A disposable syringe tip slides sideways into the foot of a pipette, and something must hold its flange down and keep it from sliding out again. The datum is the groove's flat roof, on the tip's axis.
- **Flange:** 23.5 mm across, its top 2 mm below the roof. The top is a cup 2.8 mm deep inside a rim 1.2 mm wide.
- **Piston:** 7 mm across, stands up through the middle and enters with the tip from the front.
- **Body:** each side has a window 7 mm wide, centred on the axis, from 11.2 to 15.5 mm out and 6 mm down from the roof. The roof itself starts 10.4 mm out at each side; between, the bore is open upward.
- **Mouth:** the spring enters from the front, through a mouth 26.8 mm wide. On the groove's floor, 6 mm below the roof, a catch 1.5 mm high on each side closes the window's front end; above the catch that end is open. The catches stand 24.6 mm apart.

When the tip is filled, the seal drags the flange up with 3.5 to 7 N. Pushing the tip in should stay near 10 N, with a click. Wet hands, isopropanol; 15,000 a year.

There are only 2 mm above the flange, so a flat spring fits and coils do not. I use 0.3 mm stainless 301 strip, formed in a progressive die.

It is a horseshoe, open to the front so that the piston can pass between legs 12.4 mm apart. The flat crown of each leg bears on the roof with its outer 1.1 mm. From there a finger bends forward and down, and its unloaded toe stands 0.35 mm below the flange's top. The legs join behind in a yoke with a nose. The flange's leading rim lifts the nose, which then drops into the cup behind it and gives the click.

A tab 6.6 mm wide bends down from each side into the 7 mm window and locates the spring. It ends 5.5 mm below the roof and snaps in behind the catch; only its last 1 mm keeps the spring from leaving with the tip, so it must not be made shorter. The inner bend radii are four thicknesses at the tabs and six at the arms, to avoid cracks. I estimate 11 N on the seated flange, above the 7 N drag; that must be measured.

The part in CadQuery (millimetres):

```python
"""Flange spring, unloaded. The origin is on the tip's axis, midway in the crown's thickness: 0.15 mm below the groove's roof. +Z is up, -Y the front."""

import math
import cadquery as cq

LEAF_T, LEAF_IN, LEAF_OUT, LEAF_CROWN, LEAF_FILLET, LEAF_TAB = 0.3, 6.2, 11.1, (0.1, 2.9), 0.4, 6.6
LEAF_TOE, LEAF_NOSE, LEAF_NECK = 9, 2.5, (LEAF_CROWN[0] + LEAF_FILLET, LEAF_CROWN[1] - LEAF_FILLET)
LEAF_FINGER = [(-28, [(-LEAF_IN, 0), (-LEAF_TOE, 3.4), (-LEAF_OUT, 3.4), (-LEAF_OUT, 0)]),
               (76, [(-LEAF_TOE, 0), (-LEAF_TOE, 0.6, 0.3), (-LEAF_OUT, 0.6, 0.3), (-LEAF_OUT, 0)])]
LEAF_YOKE = [(-25, [(LEAF_OUT, 0), (8, 2.6, 3), (LEAF_NOSE, 4.3, 0.7), (LEAF_NOSE, 4.9), (0, 4.9), (0, 2.4), (4, 2.4, 5), (LEAF_IN, 0)]),
             (62, [(LEAF_NOSE, 0), (LEAF_NOSE, 1.4, 0.5), (0, 1.4), (0, 0)])]
LEAF_SIDE = [(-83, [(-LEAF_NECK[0], 0), (-LEAF_NECK[0], 0.4, 0.3), (LEAF_TAB / 2, 0.4, 0.3), (LEAF_TAB / 2, 4.2, 0.3), (-LEAF_TAB / 2, 4.2, 0.3),
                    (-LEAF_TAB / 2, 0.4), (-LEAF_NECK[1], 0)])]


def panel(corners):
    """A flat outline; a corner's third number rounds it."""
    points = [corner[:2] for corner in corners]
    flat = cq.Sketch().polygon(points + points[:1])
    for x, y, *radius in corners:
        if radius:
            flat = flat.reset().vertices(cq.selectors.NearestToPointSelector((x, y, 0))).fillet(*radius)
    return flat.reset()


def leaf_crown():
    """The flat top of a leg, which bears on the groove's roof, and the neck to its side tab."""
    return (
        cq.Workplane("XY", origin=(0, 0, -LEAF_T / 2))
        .moveTo(LEAF_IN, LEAF_CROWN[0])
        .rect(LEAF_OUT + LEAF_FILLET - LEAF_IN, LEAF_CROWN[1] - LEAF_CROWN[0], centered=False)
        .extrude(LEAF_T)
        .pushPoints([(LEAF_OUT + LEAF_FILLET, y) for y in LEAF_CROWN])
        .circle(LEAF_FILLET)
        .extrude(LEAF_T, combine="cut")
    )


def turn(axis, angle):
    """A turn about an axis through the origin."""
    return cq.Location((0, 0, 0), axis, angle)


LEAF_ARMS = [(cq.Location((0, LEAF_CROWN[0], 0)) * turn((0, 0, 1), 180), 6 * LEAF_T, LEAF_FINGER),
             (cq.Location((0, LEAF_CROWN[1], 0)), 6 * LEAF_T, LEAF_YOKE),
             (cq.Location((LEAF_OUT + LEAF_FILLET, 0, 0)) * turn((0, 0, 1), -90), 4 * LEAF_T, LEAF_SIDE)]

# Two fingers and the nose hold the flange down with about 11 N; the nose rides over its rim and clicks in behind it
spring = leaf_crown()
for place, radius, panels in LEAF_ARMS:
    for angle, corners in panels:
        r, a, b = math.copysign(radius + LEAF_T / 2, angle), corners[0][0], corners[-1][0]
        bend = (
            cq.Workplane("XZ")
            .moveTo((a + b) / 2, 0)
            .rect(a - b, LEAF_T)
            .revolve(abs(angle), (0, r, 0), (angle, r, 0))
        )
        spring = spring.union(bend.val().moved(place))
        place = place * cq.Location((0, 0, r)) * turn((1, 0, 0), angle) * cq.Location((0, 0, -r))
        flat = cq.Workplane("XY", origin=(0, 0, -LEAF_T / 2)).placeSketch(panel(corners)).extrude(LEAF_T)
        spring = spring.union(flat.val().moved(place))
        place = place * cq.Location((0, max(corner[1] for corner in corners), 0))

result = spring.union(spring.mirror("YZ"))
```
